Twelve driven axles a year are wanted for the front wheels of a forging manipulator on rails.

Measure from the wheel's middle, positive towards the track's centre. The wheel is a bought crane wheel with a hub 220 mm long and a keyed bore of 140 U7, shrunk on. A spherical roller bearing sits on each side, its middle at 140 mm; its adapter sleeve for a 140 mm shaft runs from 110 to 198 mm. The travel drive hangs on the axle's inner end. Its keyed 140 mm bore is finished to 139.88 mm, to be pressed onto the axle. It opens at 305 mm and has its floor at 480 mm.

The wheel carries 325 kN and the drive gives 7.5 kN m, in both directions with frequent starts. Our lathe time is short, so please keep turning to a minimum.

Every neighbour has a 140 mm bore, so the axle can be one plain diameter. I saw it from peeled 42CrMo4 bar and grind it to 139.94 mm, which is 0.06 mm over the drive's bore, so that the press holds the drive endways. It needs no turned shoulders.

It runs from 200 mm outside the wheel's middle, just past the outer bearing sleeve, to 480 mm inside, where it meets the floor of the drive's bore. Both ends have 3 mm chamfers to lead them into the bores.

The wheel load bends it with at most 162.5 kN × 0.14 m = 22.8 kN m, or 85 MPa before the keyway is counted. This turns with the axle, so alloy steel is worth having.

Two keyways, 36 mm wide, 12 mm deep and 160 mm long, lie at 0 and 380 mm. At the drive, 7.5 kN m is 107 kN at the surface. Over 124 mm of straight flank, 9.6 mm high beside the key, that presses with 90 MPa.

The part in FreeCAD (millimetres):

```python
"""Driven axle."""

import FreeCAD as App
import Part
from FreeCAD import Vector

END_CHAMFER = 3
AXLE_D = 140
AXLE_PLAY = 0.06
AXLE_OUT, DRIVEN_AXLE_IN, DRIVE_KEY_AT = 200, 480, 380
KEY_W, KEY_H, KEY_LENGTH, KEY_SEAT = 36, 20, 160, 12  # DIN 6885 A
inboard = DRIVEN_AXLE_IN
keys = [0, DRIVE_KEY_AT]


def keyway(z):
    r = KEY_W / 2
    y = AXLE_D / 2 - KEY_SEAT
    low = z - KEY_LENGTH / 2
    high = z + KEY_LENGTH / 2
    a = Vector(-r, y, low + r)
    b = Vector(-r, y, high - r)
    c = Vector(r, y, high - r)
    d = Vector(r, y, low + r)
    outline = Part.Wire([
        Part.LineSegment(a, b).toShape(),
        Part.Arc(b, Vector(0, y, high), c).toShape(),
        Part.LineSegment(c, d).toShape(),
        Part.Arc(d, Vector(0, y, low), a).toShape(),
    ])
    return Part.Face(outline).extrude(Vector(0, KEY_H, 0))


shaft = Part.makeCylinder((AXLE_D - AXLE_PLAY) / 2, AXLE_OUT + inboard, Vector(0, 0, -AXLE_OUT))
shaft = shaft.makeChamfer(END_CHAMFER, [e for e in shaft.Edges if isinstance(e.Curve, Part.Circle)])
for z in keys:
    shaft = shaft.cut(keyway(z))

result = shaft
Part.show(result)
```
